- Seals a flat side cover on a robot forearm, and keeps gear grease out of the motor bay beside it.
- Datum: J5 axis; distances run back along the forearm.
- Cover: 107 mm wide, square at 290 back, round about the J5 axis at the front.
- Fourteen M4 screws: pairs 48 mm either side of the centre line at 0, 55, 110, 165, 220 and 275 back, and two at ±30° on a 48 mm radius in front.
- Case opening: 88 mm wide, in a face 105 mm wide. At the screws 165 and 220 back, ribs carry the face out past the cover's edge.
- A bulkhead between the two bays lies 131 to 144 back and is 91 mm wide, with a rubber seal round its edge. The edge lies 0.3 mm below the case's face; the seal, when free, stands 0.6 mm above that face.
- The joint closes to 0.8 mm.
- Grease inside, dust and spatter outside (IP54). 4,000 a year.

One sheet can seal both the outside joint and the wall between the bays, so the gasket has two windows with a 15 mm bar between them. The bar covers the 13 mm bulkhead, flush with it on one side and 2 mm beyond it on the other.

The windows are 85 mm wide, narrower than the case opening. The rim therefore covers the bulkhead's ends by 3 mm, where it meets the edge seal and leaves no gap at the corners.

The rim is 11 mm wide. With 4.5 mm holes on its middle line, 3.25 mm of rubber is left on either side of each screw. The case's face backs 1.75 mm of that on the inside and 2.3 mm on the outside (all 3.25 mm at the four screws on ribs), and only this much is squeezed.

NBR stands grease. A 1 mm sheet squeezed to 0.8 mm gives 20% compression on the case's face. Over the bulkhead the gap is 0.8 + 0.3 = 1.1 mm, so there it is the edge seal that presses the bar against the cover. A flat outline like this needs only a steel-rule die.

The model, in CadQuery:

```python
"""Forearm gasket. x runs forward along the forearm, with the J5 axis at x = 640; z = 0 lies on the case."""

import math
import cadquery as cq

FOREARM_LENGTH = 640
GASKET_T = 1
CLEARANCE = {3: 3.4, 4: 4.5, 5: 5.5, 6: 6.6, 8: 9, 10: 11, 12: 13.5, 16: 18}  # ISO 273 medium, save M16, which has 17.5 there

CASE_SLOPE_X = 350
MOTOR_PLATE_X = 496
MOTOR_PLATE_T = 13
COVER_R = 53.5
COVER_SCREW_R = 48
COVER_PITCH = 55
SIDE_COVER_SCREWS = [(FOREARM_LENGTH - k * COVER_PITCH, z) for k in range(6) for z in (-COVER_SCREW_R, COVER_SCREW_R)] + [
    (FOREARM_LENGTH + COVER_SCREW_R * math.cos(math.radians(a)), COVER_SCREW_R * math.sin(math.radians(a))) for a in (-30, 30)]


def case_outline(x, r):
    """Square at x, round about the J5 axis."""
    return (
        cq.Workplane("XY")
        .moveTo(x, -r)
        .lineTo(FOREARM_LENGTH, -r)
        .threePointArc((FOREARM_LENGTH + r, 0), (FOREARM_LENGTH, r))
        .lineTo(x, r)
        .close()
    )


GASKET_HALF = 42.5
WINDOW_X0, WINDOW_X1 = CASE_SLOPE_X + 11, MOTOR_PLATE_X - 2

motor_window = (
    cq.Workplane("XY")
    .center((WINDOW_X0 + WINDOW_X1) / 2, 0)
    .rect(WINDOW_X1 - WINDOW_X0, 2 * GASKET_HALF)
    .extrude(GASKET_T)
)
front_window = case_outline(MOTOR_PLATE_X + MOTOR_PLATE_T, GASKET_HALF).extrude(GASKET_T)
screw_holes = cq.Workplane("XY").pushPoints(SIDE_COVER_SCREWS).circle(CLEARANCE[4] / 2).extrude(GASKET_T)

result = (
    case_outline(CASE_SLOPE_X, COVER_R)
    .extrude(GASKET_T)
    .cut(screw_holes)
    .cut(motor_window)
    .cut(front_window)
)
```
